The low-voltage board of a kiosk substation hangs between two upright sides. This is the left one, as the operator sees it.

It stands on the floor against a steel partition; measure from these two. The board's front is 400 mm from the partition. Cross rails, 1100 long, are welded to the side's inner face, and the door's hinges to its front. On top, 1837 up, lies a cover plate with 4.8 tapping screws 50 and 350 from the partition. The partition has M8 bolts at heights of 237, 1037 and 1687. Bolts and screws all lie 20 outside the inner face. An 8 rod for tying wires ends in the side, 295 from the partition and 1727 up.

The wired board, about 80 kg, is lifted on four slings, two to a side. The nuts must be reachable from outside, where 370 is free. The joint backs up the board's earthing lead. Indoors, -45 to +40 °C; 150 a year.

Rails have to butt against a flat inner face, while nuts and screws must be reached from outside. So the side is a shallow tray with its face inward and four 35 mm flanges outward. It is laser cut from 2 mm DC01 and folded, with relieved corners.

- The rear flange has three 9 holes for the partition's M8 bolts. They are 20 from the face, which keeps the nuts clear of the bend.
- The top flange has two 3.8 pilot holes for the cover's tapping screws.
- The front flange stiffens the edge that carries the door.
- Front and rear flanges each have a 14 sling hole, 35 below the top. If only two slings bear, each takes 80 x 9.81 / 2 = 392 N, or 392 / (14 x 2) = 14 MPa on the hole's edge.
- An 8.1 hole in the face takes the wire rod.

The side is painted, but its bolting faces stay bare, so that its own paint doesn't insulate that joint.

The model, in build123d:

```python
"""Board side left. The origin is the middle of its inner face, 200 from the partition and 918.5 above the floor; X points to the board's front, Z up, and the flanges to -Y.
BOARD_TOP, BOARD_BOLT_Z and the height in LACING_AT count from the kiosk's underside, 63 below the floor."""

from functools import cache
from itertools import pairwise
from build123d import *

SKIN, PLATE = 2, 3
SLING_HOLE = 14
RUNNING = 0.1
BASE_H = 60
FLANGE = 25
FLOOR = BASE_H + PLATE
LV_WALL = 950
SLING_IN = 35
BOARD_W = 1100
BOARD_DEEP = 400
BOARD_TOP = 1900
BOARD_FLANGE, BOARD_BOLT_Y, BOARD_BOLT_Z, BOARD_TOP_SCREWS = 35, 570, (300, 1100, 1750), 300
LACING_AT = (1245, 1790)
LACING_D = 8
CLEAR = {4: 4.5, 5: 5.5, 6: 6.6, 8: 9, 10: 11, 12: 13.5, 16: 17.5}
TAPPING_PILOT = 3.8  # for tapping screws 4.8
THROUGH = 4000
SIDES = (-1, 1)


def span(size, middle=0):
    return middle - size / 2, middle + size / 2


def drill(plane, d, spots, depth=None):
    """Holes square to the plane: through all, or to a depth along its normal."""
    with BuildSketch(plane) as holes:
        with Locations(*spots):
            Circle(d / 2)
    extrude(holes.sketch, amount=depth or THROUGH, both=not depth, mode=Mode.SUBTRACT)


def block(xs, ys, zs, mode=Mode.ADD):
    with Locations((sum(xs) / 2, sum(ys) / 2, sum(zs) / 2)):
        Box(*(abs(b - a) for a, b in (xs, ys, zs)), mode=mode)


def folded(plane, line, t, radii=None):
    """Section of sheet or bar bent along a middle line; the inside radius is one thickness unless given."""
    points = [Vector(p) for p in line]
    ways = [(b - a).normalized() for a, b in pairwise(points)]
    left = [Vector(-w.Y, w.X) for w in ways]
    out = [v * t / 2 for v in (left[0], *((a + b) / (1 + a.dot(b)) for a, b in pairwise(left)), left[-1])]
    with BuildSketch(plane) as section:
        Polygon(*[p - o for p, o in zip(points, out)], *[p + o for p, o in zip(points, out)][::-1], align=None)
        for k, r in enumerate(radii or [t] * (len(points) - 2), 1):
            inward = out[k] if ways[k - 1].cross(ways[k]).Z > 0 else -out[k]
            fillet(section.vertices().sort_by_distance(points[k] + inward)[0], r)
            fillet(section.vertices().sort_by_distance(points[k] - inward)[0], r + t)
    return section.sketch


def trough(width, depth, t):
    """Middle line of a folded channel whose back lies on the first axis."""
    return [(-(width - t) / 2, depth), (-(width - t) / 2, t / 2), ((width - t) / 2, t / 2), ((width - t) / 2, depth)]


def tray(width, height, depth=FLANGE, t=SKIN):
    """A panel with its face on XZ and four flanges toward +Y, relieved at the corners."""
    bend, corner_gap = 2 * t, 0.3
    extrude(folded(Plane.XY, trough(width, depth, t), t), amount=height / 2 - bend, both=True)
    extrude(folded(Plane.ZY, trough(height, depth, t), t), amount=width / 2 - bend, both=True)
    for s in SIDES:
        block((s * width / 2, s * (width / 2 - t)), (bend + t, depth), span(height - 2 * (t + corner_gap)))
        block(span(width - 2 * (t + corner_gap)), (bend + t, depth), (s * height / 2, s * (height / 2 - t)))


@cache
def make_board_side_right():
    """Its flanges point outward; the rear one is bolted to the partition."""
    with BuildPart() as part:
        tray(BOARD_DEEP, BOARD_TOP - FLOOR, BOARD_FLANGE)
        drill(Plane.YZ, CLEAR[8], [(BOARD_BOLT_Y - BOARD_W / 2, z - (BOARD_TOP + FLOOR) / 2) for z in BOARD_BOLT_Z], -BOARD_DEEP)
        drill(Plane.XY, TAPPING_PILOT, [(x, BOARD_BOLT_Y - BOARD_W / 2) for x in span(BOARD_TOP_SCREWS)], BOARD_TOP)
        drill(Plane.YZ, SLING_HOLE, [(BOARD_BOLT_Y - BOARD_W / 2, (BOARD_TOP - FLOOR) / 2 - SLING_IN)])
        drill(Plane.XZ, LACING_D + RUNNING, [(LACING_AT[0] - LV_WALL - BOARD_DEEP / 2, LACING_AT[1] - (BOARD_TOP + FLOOR) / 2)])
    return part.part


@cache
def make_board_side_left():
    with BuildPart() as part:
        add(make_board_side_right())
        mirror(about=Plane.XZ, mode=Mode.REPLACE)
    return part.part


result = make_board_side_left()
```
